- Holds up the outer edge of a tool shelf on a welding cart, and ties the front frame to the cylinder cage.
- Datum: the rear face of the front post, at the shelf's underside.
- The cage post's face is 432.55 mm behind that. Both posts are 44.45 mm square steel tube in a welded frame, with outer faces in line. The front post ends at the shelf's underside, in a mitre with the frame's top rail, and the seam crosses the face that this rail meets.
- The shelf, a 1.9 mm steel sheet, lies on top. Its edge is 4 mm inside the posts' outer faces.
- Loads: half of 20 kg of tools, and a person leaning on the middle with 1,000 N.
- Spatter, knocks and coating with the whole frame.
- One per cart, 200 carts a year.

A person leaning is the load that counts: 1,000 N × 0.4326 m / 4 = 108 N m, taken as a simple beam. The posts' own tube, 44.45 mm square with a 2.4 mm wall, has 5,210 mm³ and sees 21 MPa. A lighter section would do, but it would be a second stock size and would leave steps at the posts. S235 welds to both.

The rail is sawn square to 432.55 mm, because it butts against flat post faces. The mitre's weld on the front one is ground flush first. The flat top gives the thin shelf a seat for stitch welds, with the 4 mm of bare rail outside it as a ledge.

The rail has no holes. No part of the cart is fastened to its outer face, and a row of 5 mm holes at mid-height there would let in wash water before coating: with both ends welded shut, about 0.3 litres would stay below the holes, and could spit out over the fresh coat in the oven. Without holes, the welds keep the water out. The air shut in gains about 0.6 bar in an oven at 200 °C, which is little for a 2.4 mm wall.

The model, in CadQuery:

```python
"""Outer shelf rail, about its middle: x runs forward to the front post, y outward and z up. The brief's datum lies at x = 216.275, z = 22.225."""

import cadquery as cq

TUBE, TUBE_WALL, TUBE_R = 44.45, 2.4, 3
FRAME_X = 523  # front face of the equipment frame
CAGE_X = 1000  # cylinder cage

SHELF_RAIL_L = CAGE_X - FRAME_X - TUBE


def tube(length):
    """Square tube along x, about its middle."""
    bore = TUBE - 2 * TUBE_WALL
    inside = cq.Workplane("XY").box(length, bore, bore).edges("|X").fillet(TUBE_R - TUBE_WALL)
    return cq.Workplane("XY").box(length, TUBE, TUBE).edges("|X").fillet(TUBE_R).cut(inside)


result = tube(SHELF_RAIL_L)  # no holes, so that no wash water gets in
```
